- Covers the battery hatch of a drone's round hull; lifted off at every battery change.
- Datum: the hull's vertical axis, at the level of its rim edge. The hull's skin ends there at radius 214 mm, sloping inward at 42 degrees from vertical.
- Inside that edge a conical coaming rises 6 mm at the same slope, from radius 209.5 mm. It carries a soft sponge strip, 7 mm wide and 3 mm thick.
- The strapped battery packs under it fill 205 x 185 mm and reach 34 mm above the datum. Nothing limits the height above.
- Two draw latches, at the ends of the packs' long axis, pull it down. Each hooks a keeper with two M3 screws, 16 mm apart and 17 mm up the slope from the edge.
- Rain at up to 60 degrees from vertical, and sun.
- 300 a year.

A dome 428 mm across at 300 a year does not repay an injection mould. I form it from polycarbonate sheet, drawn to 1.25 mm, over a male tool, so that the inside, which has to seal, takes the tool's size.

The rim follows the coaming's 42 degree slope and lies over the strip like a shingle. The space there is 4.5 x cos 42 - 1.25 = 2.1 mm for a 3 mm strip. The sheet will flex between only two latches, so the squeeze will vary round the rim and needs a rain test. The edge is trimmed 0.6 mm above the hull's.

A flat-topped ridge about 200 mm wide runs over the packs, with its crown at 82 mm, some 46 mm clear of the straps. Beside it the lid drops to shoulders. All flanks slope, so it lifts off the tool. The creases have 8 mm roots and 5 mm crests. Four 3.4 mm holes take the keeper screws.

The part in CadQuery (millimetres):

```python
"""Lid. z = 0 lies on the hull's axis, 68 mm below the level of its rim edge."""

import math
import cadquery as cq

M3_CLEAR = 3.4
SEAM_R, SEAM_Z, SEAM_LEAN = 214, 68, 42
LATCHES = (180, 0)
LID_WALL, LID_Z, CROWN_Z = 1.25, SEAM_Z + 0.6, 150
DOME = [(SEAM_R, SEAM_Z), (187, 98), (162, 126), (134, 143), (70, 149), (0, CROWN_Z)]
SCOOP = [(260, 87), (130, 92), (90, 172)]
SCOOP_ROOT, SCOOP_EDGE = 8, 5
KEEPER_X = 17
KEEPER_Y = 8


def sin(a):
    return math.sin(math.radians(a))


def cos(a):
    return math.cos(math.radians(a))


def on_slope(angle, r, z, lean):
    """On the hull's side, with x up the slope and z pointing out."""
    c, s = cos(angle), sin(angle)
    return cq.Workplane(
        cq.Plane(
            origin=(r * c, r * s, z),
            xDir=(-sin(lean) * c, -sin(lean) * s, cos(lean)),
            normal=(cos(lean) * c, cos(lean) * s, sin(lean)),
        )
    )


DOME_WAYS = ((-sin(SEAM_LEAN), cos(SEAM_LEAN)), (-1, 0))


def inset(points, ways, by, count):
    """Points of a profile, moved in by a wall."""
    curve = cq.Edge.makeSpline([cq.Vector(*p) for p in points], [cq.Vector(*w) for w in ways])
    spots = [(curve.positionAt(k / (count - 1)), curve.tangentAt(k / (count - 1))) for k in range(count)]
    return [(p.x - by * t.y, p.y + by * t.x) for p, t in spots]


def lid_body(wall=0.0):
    """The lid as a solid, running on below its rim; with a wall, the tool that it is formed over."""
    dome = inset(DOME, DOME_WAYS, wall, 21)
    top, skirt = (0, CROWN_Z - wall), SEAM_Z - 6
    (y0, z0), (y1, z1), (y2, z2) = SCOOP
    body = (
        cq.Workplane("XZ")
        .spline(dome[:-1] + [top], tangents=DOME_WAYS)
        .lineTo(0, skirt)
        .lineTo(dome[0][0] + (dome[0][1] - skirt) * math.tan(math.radians(SEAM_LEAN)), skirt)
        .close()
        .revolve(360, (0, 0, 0), (0, 1, 0))
    )
    root = (y1 - 0.6 * wall, z1 - wall)
    scoops = (
        cq.Workplane("YZ")
        .workplane(offset=-y0)
        .polyline([(y0, z0 - wall), root, (y2 - 1.1 * wall, z2), (y0, z2)])
        .close()
        .extrude(2 * y0)
        .edges(cq.selectors.NearestToPointSelector((0, *root)))
        .fillet(SCOOP_ROOT + wall)
        .mirror("XZ", union=True)
    )
    return (
        body.cut(scoops)
        .edges()
        .filter(lambda e: e.geomType() == "BSPLINE" and abs(e.Center().y) > y2 / 2)
        .fillet(SCOOP_EDGE - wall)
    )


below_rim = cq.Workplane("XY").rect(3 * SEAM_R, 3 * SEAM_R).extrude(LID_Z)
lid = lid_body().cut(lid_body(LID_WALL)).cut(below_rim)

for angle in LATCHES:
    lid = lid.cut(
        on_slope(angle, SEAM_R, SEAM_Z, SEAM_LEAN)
        .workplane(offset=-4)
        .pushPoints([(KEEPER_X, -KEEPER_Y), (KEEPER_X, KEEPER_Y)])
        .circle(M3_CLEAR / 2)
        .extrude(8)
    )

result = lid
```
